The operator closes a machine vise with this part and takes it off when it is in the way. It has to give about 23 N m from a pull of 150 N at its end.

It goes on the end of the vise screw: a 13.85 mm square, 24 mm long, with a 1.5 mm lead-in, behind which the round 18 mm shank forms the stop. It should go on either way round and in any of the four positions. Measured from that stop toward the jaw, the nearest part is 20 mm away, the end of the vise's bed when the jaws are shut, so the lever swings free. The screw lies 129 mm above the machine table. The lever may dip below the table top where the vise overhangs it.

It gets dropped on concrete floors and handled with oily gloves. Nobody should need a pipe or a hammer on it. We make 1,500 a year.

The torque sets the length: 23 N m / 150 N is about 153 mm, and 151 mm to the middle of the rounded tip gives 22.7 N m.

A dropped lever must not snap, so it is ductile iron rather than grey. Sand casting gives the tapered shape in one piece, with a flat parting through the middle.

The arm narrows from 26 to 17 mm in width and from 15 to 9.5 in thickness. Both faces are sunk to a 4.5 mm web inside a rim, which saves weight where the metal does little. Near the hub the bending stress is still under 20 MPa.

The hub is 28 mm across and 24 long, as long as the square on the screw. The 14 mm socket is broached after drilling 14.5 mm, so the broach cuts only the corners, and about 4 mm of iron remains outside them. Both mouths have a lead-in, so the handle slips on from either side.

CAD program (build123d, mm):

```python
"""Handle. The origin is in the middle of the hub; the stop on the screw meets a hub face, 12 mm away."""

from build123d import *

DRAFT = 1.2
SQUARE = 14
LEAD_IN = 1.5  # on the square and in the handle's socket
HUB_D = 28
HUB_L = 24
PILOT_D = 14.5
ARM_L = 151
ARM_W, TIP_W, ARM_T, TIP_T, ARM_RIM, ARM_WEB = 26, 17, 15, 9.5, 4, 4.5


def outline(*points):
    """A closed outline; a third number rounds that corner."""
    with BuildSketch(mode=Mode.PRIVATE) as sketch:
        with BuildLine():
            Polyline([p[:2] for p in points], close=True)
        make_face()
        for x, y, *radius in points:
            if radius:
                fillet(sketch.vertices().sort_by_distance((x, y))[0], radius[0])
    return sketch.sketch


def handle_casting():
    """The arm lies along x and the hub along z; both halves draw from the middle plane."""
    def arm(inset, start):
        side = lambda x: (ARM_W + (TIP_W - ARM_W) * x / ARM_L) / 2 - inset
        return outline((start, -side(start), 3), (ARM_L + side(ARM_L), -side(ARM_L), side(ARM_L) - 0.5), (ARM_L + side(ARM_L), side(ARM_L), side(ARM_L) - 0.5), (start, side(start), 3))

    with BuildPart() as handle:
        extrude(arm(0, 0), amount=ARM_T / 2, dir=(0, 0, 1), taper=2 * DRAFT)
        split(bisect_by=Plane((0, 0, ARM_T / 2), z_dir=(ARM_T - TIP_T, 0, 2 * ARM_L)), keep=Keep.BOTTOM)
        fillet(handle.faces().sort_by(Axis.Z)[-1].edges(), 1.2)
        with BuildPart(mode=Mode.SUBTRACT) as web:
            extrude(Pos(Z=ARM_WEB / 2) * arm(ARM_RIM + 0.5, HUB_D / 2 + 8), amount=ARM_T, dir=(0, 0, 1), taper=-12)
            fillet(web.faces().sort_by(Axis.Z)[0].edges(), 1.5)
        with BuildSketch(Plane.XZ):
            add(outline((0, 0), (HUB_D / 2, 0), (HUB_D / 2 - 0.5, HUB_L / 2, 2), (0, HUB_L / 2)))
        revolve(axis=Axis.Z)
        mirror(about=Plane.XY)
    return handle.part


with BuildPart() as handle:
    add(handle_casting())
    with Locations(Plane.XY.offset(HUB_L / 2), (-Plane.XY).offset(HUB_L / 2)):
        CounterSinkHole(PILOT_D / 2, SQUARE / 2 + LEAD_IN, counter_sink_angle=90)
    Box(SQUARE, SQUARE, HUB_L, mode=Mode.SUBTRACT)

result = handle.part
```
